This part closes the front of a servo motor, carries its front bearing and bolts it to the machine. Measure rearward from the mounting face, and from the shaft axis.

- Machine: 60 mm square flange, pilot 50 h7 and 3 high, four M4 socket screws on a 70 circle at the corners.
- Bearing: 28 across, from 2 to 10. A spring washer and shim fill the 2 mm ahead of it.
- Shaft: 12 across, stepping down to 11 at −3, where a pulley's hub may stop.
- Stator: butts at 20, 58.8 across its flat sides (x = ±29.4), with a 54.98 register reaching forward to 18. Its coils and their insulation reach 11.3, between radii 15.5 and 26.5.
- Four M3 × 50 socket screws at (±26, ±14.5), with 0.45 washers, enter threads that start at 46 and are 9 deep.

The bearing load is 334 N, and the winding's 28 W leaves this way. 50,000 a year.

At 50,000 a year I die-cast it in A380, which also conducts the heat, and turn the pilot, mounting face, bearing seat and stator register.

The flange is 7 mm thick. The bearing sits in a hub with a 3 mm wall, and four ribs run from it toward the mounting screws.

The tie screws' heads must stay below the mounting face. Seats 4 mm deep leave them 0.55 mm under it and put 7.5 mm of screw into the thread. But these pockets come close to the corner of the coil room. With a sharp corner only 0.4 mm of metal would be left, so I round it to R4, which gives 1.2 mm.

The boss round the shaft ends at −2, 1 mm behind the shaft's shoulder, so a pulley pushed home runs clear. The throat is 12.6 mm, a gap of 0.3 mm all round. The register is 55 mm across and 2.3 deep, so the faces at 20 meet first.

CAD program (CadQuery, mm):

```python
"""Front bracket."""

import cadquery as cq
from math import cos, radians, tan

BODY_W, BODY_H = 59, 59.6
CROWN_R, SHOULDER_ANGLE, CREASE_R = 32, 36, 3
STATOR_AT = 20
DRAFT = 1
CORE_DRAFT = 2.5
STOCK, CAST_R, ROOT_R, LEAD_IN = 0.4, 1, 0.6, 0.3
FLANGE, FLANGE_T, FLANGE_R, FLANGE_BLEND = 60, 7, 4, 0.8  # the blend leaves a flat seat for the head of an ISO 4762 M4
MOUNT_PCD, MOUNT_D, MOUNT_CHAMFER = 70, 4.5, 0.4
PILOT_D, PILOT_H = 49.99, 3
RECESS_R, RECESS_AT = (16, 22), -0.8
THROAT_D, THROAT_AT = 12.6, 1 - PILOT_H  # the throat's boss lies behind the shaft's shoulder, clear of a pulley's hub
ROOM_R, REGISTER_D, REGISTER_H = 27, 55, 2.3
FRONT_FLOOR, FRONT_HUB_R, FRONT_HUB_TOP, RIB_T, RIB_TOP = 3, 17, 10.4, 2, 8.5
FRONT_FLOOR_R = 4  # the coil room's corner, which backs the tie screws' counterbores
TIE_X = 26
TIE_Y = 14.5
TIE_SEAT = 4
TIE_SINK_D = 5.8
CLEARANCE = {2: 2.4, 2.5: 2.9, 3: 3.4}
FRONT_BEARING = (12, 28, 8)
FIT = 0.01


def slope(angle):
    return tan(radians(angle))


def level(z):
    return cq.Workplane("XY", origin=(0, 0, z))


TIES = [(sx * TIE_X, sy * TIE_Y) for sx, sy in ((1, 1), (-1, 1), (-1, -1), (1, -1))]


def turned(points, rounds=(), radius=CAST_R):
    """A solid of revolution about z from (r, z) corners; those listed in rounds are filleted."""
    profile = cq.Sketch().polygon([*points, points[0]])
    for k in rounds:
        corner = cq.selectors.NearestToPointSelector((*points[k], 0))
        profile = profile.reset().vertices(corner).fillet(radius)
    return cq.Workplane("XZ").placeSketch(profile.reset()).revolve(360, (0, 0, 0), (0, 1, 0))


def pin(d, start, end, draft=0):
    """A cylinder along z, d across at start, that narrows toward end by its draft."""
    tip = d / 2 - abs(end - start) * slope(draft)
    return turned([(0, start), (d / 2, start), (tip, end), (0, end)])


def rim(body, r, z):
    """The circular edges of that radius at that height."""
    return body.edges("%CIRCLE").filter(lambda e: abs(e.radius() - r) < 1e-3 and abs(e.Center().z - z) < 1e-3)


def body_section(grow=0):
    half = BODY_W / 2 + grow
    apex = BODY_H / 2 - CROWN_R + (CROWN_R + grow) / cos(radians(SHOULDER_ANGLE))
    crease = apex - half * slope(SHOULDER_ANGLE)
    return (
        cq.Sketch()
        .polygon([(half, -crease), (half, crease), (0, apex), (-half, crease), (-half, -crease), (0, -apex), (half, -crease)])
        .vertices("<X or >X").fillet(CREASE_R + grow)
        .reset()
        .vertices("<Y or >Y").fillet(CROWN_R + grow)
        .reset()
    )


def front_room():
    """What the die's core forms in the front bracket: the coil room between the ribs, and the rough bearing bore."""
    top, bore = STATOR_AT + STOCK, FRONT_BEARING[1] / 2 - STOCK + 0.1
    lean, throat = slope(CORE_DRAFT), THROAT_D / 2 - STOCK
    foot = ROOM_R + 0.2 - (top - FRONT_FLOOR) * lean
    room = turned([(0, top), (ROOM_R + 0.2, top), (foot, FRONT_FLOOR),
                   (FRONT_HUB_R + (FRONT_HUB_TOP - FRONT_FLOOR) * lean, FRONT_FLOOR), (FRONT_HUB_R, FRONT_HUB_TOP), (bore, FRONT_HUB_TOP),
                   (bore - (FRONT_HUB_TOP - STOCK) * lean, STOCK), (throat, STOCK), (throat - 0.1, -STOCK), (0, -STOCK)], (3, 4, 6))
    room = rim(room, foot, FRONT_FLOOR).fillet(FRONT_FLOOR_R)
    ribs = (
        level(FRONT_FLOOR - 1)
        .polarArray((FRONT_HUB_R + ROOM_R) / 2, 45, 360, 4)
        .rect(ROOM_R - FRONT_HUB_R + 3, RIB_T + 0.6)
        .extrude(RIB_TOP - FRONT_FLOOR + 1, taper=CORE_DRAFT)
    )
    room = room.cut(ribs)
    flanks = room.faces("%PLANE").filter(lambda f: 0 < abs(f.normalAt().z) < 0.1)
    return flanks.edges().filter(lambda e: e.Center().z < RIB_TOP - 0.1).fillet(ROOT_R)


def front_casting():
    """The front bracket as it leaves the die, which parts at the mounting face."""
    top, face, root = STATOR_AT + STOCK, -PILOT_H - STOCK, FLANGE_T - 2 * CAST_R
    lean, throat = (RECESS_AT - face) * slope(2 * CORE_DRAFT), THROAT_D / 2 - STOCK
    flange = (
        level(-STOCK)
        .placeSketch(cq.Sketch().rect(FLANGE, FLANGE).vertices().fillet(FLANGE_R).reset())
        .extrude(FLANGE_T + STOCK, taper=DRAFT)
        .faces(">Z").edges().fillet(CAST_R)
    )
    body = level(root).placeSketch(body_section((FLANGE_T - root) * slope(DRAFT))).extrude(top - root, taper=DRAFT)
    casting = (
        flange.union(body)
        .faces().filter(lambda f: f.BoundingBox().zmax > FLANGE_T + 1)
        .edges().filter(lambda e: e.Center().z <= FLANGE_T + FIT)
        .fillet(FLANGE_BLEND)
    )
    casting = casting.union(
        turned([(throat - 0.1, -STOCK), (throat + 0.1, THROAT_AT), (RECESS_R[0], THROAT_AT), (RECESS_R[0] + lean, RECESS_AT), (RECESS_R[1] - lean, RECESS_AT),
                (RECESS_R[1], face), (PILOT_D / 2 + STOCK - 0.1, face), (PILOT_D / 2 + STOCK + 0.1, -STOCK)], (3, 4)))
    casting = rim(casting, PILOT_D / 2 + STOCK + 0.1, -STOCK).fillet(ROOT_R)
    casting = casting.cut(front_room())
    sink = pin(TIE_SINK_D + 0.3, -STOCK, TIE_SEAT, CORE_DRAFT)
    for x, y in TIES:
        casting = casting.cut(sink.translate((x, y, 0)))
    return casting


bore, register, far = (FRONT_BEARING[1] + FIT) / 2, REGISTER_D / 2, FLANGE
bracket = front_casting()
# Pilot and mounting face
bracket = bracket.cut(
    turned([(0, -PILOT_H), (PILOT_D / 2 - LEAD_IN, -PILOT_H), (PILOT_D / 2, LEAD_IN - PILOT_H), (PILOT_D / 2, 0), (far, 0), (far, -5), (0, -5)]))
# Stator face and register
bracket = bracket.cut(
    turned([(0, STATOR_AT - REGISTER_H), (register, STATOR_AT - REGISTER_H), (register, STATOR_AT - LEAD_IN), (register + LEAD_IN, STATOR_AT),
            (far, STATOR_AT), (far, STATOR_AT + 1), (0, STATOR_AT + 1)]))
# Bearing seat and shaft throat
bracket = bracket.cut(
    turned([(0, -5), (THROAT_D / 2, -5), (THROAT_D / 2, 0), (bore, 0), (bore, FRONT_HUB_TOP - LEAD_IN), (bore + LEAD_IN, FRONT_HUB_TOP), (0, FRONT_HUB_TOP)]))
bracket = bracket.cut(level(0).polarArray(MOUNT_PCD / 2, 45, 360, 4).circle(MOUNT_D / 2).extrude(STATOR_AT))
bracket = bracket.cut(level(0).pushPoints(TIES).circle(CLEARANCE[3] / 2).extrude(STATOR_AT))
bracket = rim(bracket, MOUNT_D / 2, FLANGE_T).chamfer(MOUNT_CHAMFER)

result = bracket
```
